In a robot's vacuum gripper, 120x60 mm in plan, this part joins one vacuum inlet and one blow-off inlet (2 bar) to 14 suction cups; 300 a year work in a dry hall. From the middle of its underside, it meets a cup plate with a 99.7x43.7x3 mm register, an 87x2 mm O-ring between them, M6x20 screws entering 10 mm at (-54,-24) and (54,24), and M4x35 screws at (54,-23) and (-54,23) reaching 9.5 mm into the plate. On top it takes, flush, a 40x40x8 mm mounting flange with a 28x2 mm O-ring in a groove in its underside, a 25.8x8 mm hub over a 25.7x1 mm screen and four M4x14 screws on a 30 mm square, a G1/8 elbow at (-36,-5), two M6 bracket screws, and, mid-length on each side, 12 mm below the top, a 4x10 mm pin 1 mm proud in a recess 8 mm wide and 3 mm deep.

All the air meets in one chamber, 100 x 44 x 10 mm, so no galleries need drilling and plugging. At 300 a year I mill the body from 6061-T6 flat bar and anodise it black.

The height adds up from below: chamber 10, floor 2.3, seat for hub and screen 9.2, flange pocket 8, in all 29.5 mm. The flange's screw holes are blind and stop 2.3 mm above the chamber, so no air leaks past the screws.

The chamber's R12 corners let the O-ring groove pass inside the corner screws, with 1.8 mm left beside the M6 holes. The groove is 2.8 wide and 1.5 deep: it squeezes the cord by a quarter and has a wall on each side, for vacuum and for pressure.

The M6 holes are drilled through and tapped 12 mm from each end, so their tops serve the bracket. Reliefs of 6 mm clear the flange's corners in the pocket. The pin holes are 0.03 mm tight.

CAD program (build123d, mm):

```python
"""Body. Origin in the middle of the face that seats on the cup plate."""

import math
from build123d import *

G18 = 9.728
G18_DRILL = 8.8
M4 = 4.0
M4_DRILL = 3.3
M4_CLEAR = 4.5
M6 = 6.0
M6_DRILL = 5.0
G18_MOUTH = 10
M4_MOUTH = 4.4
M6_MOUTH = 6.4
POINT = 140  # drill point angle
EDGE, CORNER_R = 0.3, 0.5  # edge break, and the radius of upright corners
LENGTH, WIDTH = 120, 60
CORNER_X, M6_Y, M4_Y = 54, 24, 23
M6_CORNERS = [(-CORNER_X, -M6_Y), (CORNER_X, M6_Y)]  # screws from below
M4_CORNERS = [(CORNER_X, -M4_Y), (-CORNER_X, M4_Y)]  # screws from above
GROOVE_W = 2.8
GROOVE_H = 1.5
BODY_H, SEAM = 29.5, 1  # the chamfer of the lower edge makes the seam against the plate
CHAMBER_L, CHAMBER_W, CHAMBER_H, CHAMBER_R = 100, 44, 10, 12  # vacuum chamber
CHAMBER_LAND = 1.5  # from the chamber to its groove, which passes inside the corner screws
LEAD_IN = 0.5
POCKET, RELIEF_D = 40.4, 6
THROAT_D = 19  # from the flange to the chamber
HUB_SEAT_D, HUB_SEAT_H = 26, 9.2  # takes the flange's hub, and the screen under it
FLANGE_TAP_H, FLANGE_DRILL_H = 7.2, 8.6  # blind, so that no air leaks past the screws
M6_TAP_H = 12  # from each end: the plate's screw below, a spare mounting thread above
COUNTERBORE_D, COUNTERBORE_H = 8, 4
ELBOW_AT = (-36, -5)
PORT_TAP_H = 9  # blow-off port, G1/8 to ISO 1179-1, threaded from the flat top face
RECESS_W, RECESS_DEPTH, PIN_DROP = 8, 3, 12
PIN_L = 10
PIN_PROUD = 1
PIN_HOLE_D, PIN_DRILL, PIN_MOUTH, PIN_MOUTH_ANGLE = 3.97, 3.8, 4.4, 60  # a 5/32 inch reamer leaves it 0.03 tight
PIN_HOLE_H = PIN_L - PIN_PROUD - RECESS_DEPTH
PIN_DRILL_H = PIN_HOLE_H + 1
FLANGE_SCREW_PITCH = 30
FLANGE_H = 8
FLANGE_SCREWS = [(sx * FLANGE_SCREW_PITCH / 2, sy * FLANGE_SCREW_PITCH / 2) for sx, sy in ((-1, -1), (1, -1), (1, 1), (-1, 1))]
UP = (Align.CENTER, Align.CENTER, Align.MIN)


def point_length(d):
    """Length of a drill's point."""
    return d / 2 / math.tan(math.radians(POINT / 2))


def revolved(outline):
    """A solid of revolution about z from (radius, z) corners."""
    with BuildPart() as solid:
        with BuildSketch(Plane.XZ) as section:
            with BuildLine():
                Polyline(*outline, close=True)
            make_face()
        revolve(section.sketch, Axis.Z)
    return solid.part


def blind_hole(mouth, d, depth, drill, drill_depth, angle=90):
    """A tapped or reamed hole from z = 0 down: lead-in, finished length, and the drilled end with its point."""
    lead_in = (mouth - d) / 2 / math.tan(math.radians(angle / 2))
    return revolved([(0, 0), (mouth / 2, 0), (d / 2, -lead_in), (d / 2, -depth), (drill / 2, -depth),
                     (drill / 2, -drill_depth), (0, -drill_depth - point_length(drill))])


def round_chamber(offset):
    """Length, width and corner radius of an outline that runs so far outside the chamber's wall."""
    return CHAMBER_L + 2 * offset, CHAMBER_W + 2 * offset, CHAMBER_R + offset


floor = BODY_H - FLANGE_H
flange_hole = blind_hole(M4_MOUTH, M4, FLANGE_TAP_H, M4_DRILL, FLANGE_DRILL_H)
pin_hole = blind_hole(PIN_MOUTH, PIN_HOLE_D, PIN_HOLE_H, PIN_DRILL, PIN_DRILL_H, PIN_MOUTH_ANGLE)
with BuildPart() as body:
    Box(LENGTH, WIDTH, BODY_H, align=UP)
    chamfer(body.edges().group_by(Axis.Z)[0], SEAM)
    fillet(body.edges().filter_by(Axis.Z), CORNER_R)
    chamfer(body.edges().group_by(Axis.Z)[-1], EDGE)
    # Vacuum chamber
    with BuildSketch():
        RectangleRounded(CHAMBER_L, CHAMBER_W, CHAMBER_R)
    extrude(amount=CHAMBER_H, mode=Mode.SUBTRACT)
    chamfer(body.faces().sort_by(Axis.Z)[0].inner_wires()[0].edges(), LEAD_IN)
    # O-ring groove round the chamber
    with BuildSketch():
        RectangleRounded(*round_chamber(CHAMBER_LAND + GROOVE_W))
        RectangleRounded(*round_chamber(CHAMBER_LAND), mode=Mode.SUBTRACT)
    extrude(amount=GROOVE_H, mode=Mode.SUBTRACT)
    # Flange pocket with a relief on each corner
    with BuildSketch(Plane.XY.offset(BODY_H)):
        Rectangle(POCKET, POCKET)
        with GridLocations(POCKET, POCKET, 2, 2):
            Circle(RELIEF_D / 2)
    extrude(amount=-FLANGE_H, mode=Mode.SUBTRACT)
    chamfer(body.faces().sort_by(Axis.Z)[-1].inner_wires()[0].edges(), EDGE)
    with Locations(Plane.XY.offset(floor)):
        CounterBoreHole(THROAT_D / 2, HUB_SEAT_D / 2, HUB_SEAT_H, floor)
        CounterSinkHole(HUB_SEAT_D / 2, HUB_SEAT_D / 2 + EDGE, HUB_SEAT_H, 90)
        with Locations(*FLANGE_SCREWS):
            add(flange_hole, mode=Mode.SUBTRACT)
    with Locations(Plane.XY.offset(BODY_H)):
        # Blow-off port, G1/8
        with Locations(ELBOW_AT):
            Hole(G18_DRILL / 2, BODY_H)
            CounterSinkHole(G18 / 2, G18_MOUTH / 2, PORT_TAP_H, 90)
        # Corner screws
        with Locations(*M4_CORNERS):
            CounterBoreHole(M4_CLEAR / 2, COUNTERBORE_D / 2, COUNTERBORE_H, BODY_H)
        with Locations(*M6_CORNERS):
            Hole(M6_DRILL / 2, BODY_H)
    for z, flip in ((BODY_H, 0), (0, 180)):
        with Locations(*[Location((x, y, z), (flip, 0, 0)) for x, y in M6_CORNERS]):
            CounterSinkHole(M6 / 2, M6_MOUTH / 2, M6_TAP_H, 90)
    # Side recesses with a bevelled rim, and the holes for the latch pins
    for side in (-1, 1):
        seat = Plane((0, side * (WIDTH / 2 - RECESS_DEPTH), BODY_H - PIN_DROP), x_dir=(0, 0, 1), z_dir=(0, side, 0))
        for start, depth, taper in ((0, RECESS_DEPTH, 0), (RECESS_DEPTH - EDGE, 2 * EDGE, -45)):
            with BuildSketch(seat.offset(start)):
                with Locations((PIN_DROP, 0)):
                    SlotCenterToCenter(2 * PIN_DROP, RECESS_W)
            extrude(amount=depth, taper=taper, mode=Mode.SUBTRACT)
        with Locations(seat):
            add(pin_hole, mode=Mode.SUBTRACT)

result = body.part
```
